A sprung finger holds the slide on a microscope stage. The user swings it open by a small upright grip, which is the part to design.

- Finger: stainless 304 sheet, 0.8 mm thick, with a 3.2 mm hole for the grip, 19.8 mm from its pivot.
- The finger's underside moves 0.2 mm above the stage, so nothing may project below it.
- Idle objectives pass overhead: stay below the pivot's screw, whose top is 10.4 mm above the finger's underside.
- The pivot's cap, 17 mm across, stands beside the grip; leave at least 8 mm between them.
- Opening force up to 2.5 N sideways, an estimate to be tested.
- Wiped with 70% ethanol; no crevice on top that holds liquid.
- The joint is never taken apart. 400 a year.

The grip is a plain stepped pin, turned from bar. It is 304 like the finger, so the two weld together without a filler of another metal, and ethanol does not attack it.

A 3 mm spigot drops into the 3.2 mm hole. It is 0.8 mm long, exactly the sheet's thickness, so it ends flush and doesn't stand out towards the stage. The 5 mm body rests on the sheet all round the hole and sets the pin upright.

The body rises 7.2 mm above the finger. That is enough for a fingertip, and the top stays 2.4 mm below the pivot's screw. With the stage far forward, a 40x swinging past can still strike it unless the stage is lowered first. The slim 5 mm body also leaves 8.8 mm to the pivot's cap.

The pin is laser welded to the finger on top, in an unbroken seam round its foot. The weld goes 0.3 mm deep, so it doesn't come through the 0.8 mm sheet. Pushed at its very top, the pin puts 2.5 × 7.2 = 18 N mm on this weld, or 4 × 18 / (π × 5² × 0.3) = 3 MPa. The top edge is chamfered for the finger's sake.

The body's lower edge is sharp. With the same 0.3 mm chamfer, a groove 0.3 mm high and 0.3 mm deep would run round its foot, on top of the finger, and hold liquid. A weld from below would also leave the seam on top open, so the weld runs above. The 0.1 mm gap round the spigot stays open on the underside, where the brief doesn't forbid it. The model at the end doesn't show the weld.

CAD program (CadQuery, mm):

```python
"""Finger knob."""

import cadquery as cq

stem = cq.Workplane("XY").circle(3 / 2).extrude(0.8).edges("<Z").chamfer(0.8 / 3)

head = (
    cq.Workplane("XY", origin=(0, 0, 0.8))
    .circle(5 / 2)
    .extrude(8 - 0.8)
    .edges(">Z")  # the lower edge stays sharp, for the weld round the foot
    .chamfer(0.3)
)

result = stem.union(head)
```
